Function: to hold two cable clamps out from the wall of a welded box beam, so that a robot's cable harness hangs exactly on the robot's first axis.

Datum: the point on the wall's inner face level with the clamps and square to that axis. x runs away from the wall, y along the beam.
- The axis is at x = 205 mm.
- Each clamp sits on a steel weld plate, 50 mm along y, 30 mm high and 3 mm thick. The plates' backs lie at x = 184 mm, centred at y = 0 and y = −80 mm.
- The clamps are screwed from the far side, through a window opposite.
- Someone may pull the harness with 50 N in any direction.
- Cables are drawn past the part during assembly.
- Production: 80 a year.

Both clamps face away from the wall, so the simplest shape is an L: one leg out from the wall, the other parallel to it. It is laser-cut from 10 mm S235, 40 mm wide, and folded once at a 20 mm inner radius. It welds to the wall and takes the weld plates directly.

The first leg is 154 mm; with radius and thickness it reaches 184 mm. The second leg has 140 mm of flat, which is 80 mm between the clamps, 50 mm of plate and 5 mm at each end for the weld. The 40 mm width leaves the same 5 mm above and below.

The pull that bends the bracket most in its weak way is level, and square to the line from its root to the far clamp, which lies 205 mm out and 135 mm along the beam: 50 N × √(205² + 135²) mm = 12.3 N m on a section of 40 × 10²/6 = 667 mm³, or 18 MPa. The piece is tumbled, so that no sharp edge meets the cables.

CAD program (build123d, mm):

```python
"""Loop bracket. Stands on the beam's wall, and holds the harness's two clamps, which face the window.

x runs away from the wall, as in the brief. z runs along the beam, against the brief's y: z = 0 is the brief's y = 60. y is up.
"""

import math
from typing import NamedTuple
from build123d import *

def polar(radius, angle):
    return radius * math.cos(math.radians(angle)), radius * math.sin(math.radians(angle))


class Strip(NamedTuple):
    """Folded sheet: flat legs along x with a bend between each two; a positive angle folds up."""
    legs: tuple
    angles: tuple
    radius: float
    thick: float
    width: float


WALL = 10
LOOP_BRACKET = Strip((154, 140), (90,), 20, WALL, 40)


def fold(strip):
    """The strip's first leg starts at the origin and lies on z = 0; its width is centred on y = 0."""
    at, heading, half = Vector(0, strip.thick / 2), 0, strip.thick / 2
    with BuildSketch(Plane.XZ, mode=Mode.PRIVATE) as section:
        for leg, angle in zip(strip.legs, (*strip.angles, 0)):
            with Locations(Location(at, heading)):
                Rectangle(leg, strip.thick, align=(Align.MIN, Align.CENTER))
            at += Vector(*polar(leg, heading))
            if angle:
                side = math.copysign(90, angle)
                centre = at + Vector(*polar(strip.radius + half, heading + side))
                rim = [[centre + Vector(*polar(r, heading - side + angle * k / 2)) for k in range(3)] for r in (strip.radius, strip.radius + strip.thick)]
                add(Face(Wire([Edge.make_three_point_arc(*rim[0]), Edge.make_line(rim[0][2], rim[1][2]), Edge.make_three_point_arc(*rim[1][::-1]), Edge.make_line(rim[1][0], rim[0][0])])))
                at, heading = (rim[0][2] + rim[1][2]) / 2, heading + angle
    extrude(section.sketch, strip.width / 2, both=True)


with BuildPart() as bracket:
    fold(LOOP_BRACKET)

result = bracket.part
```
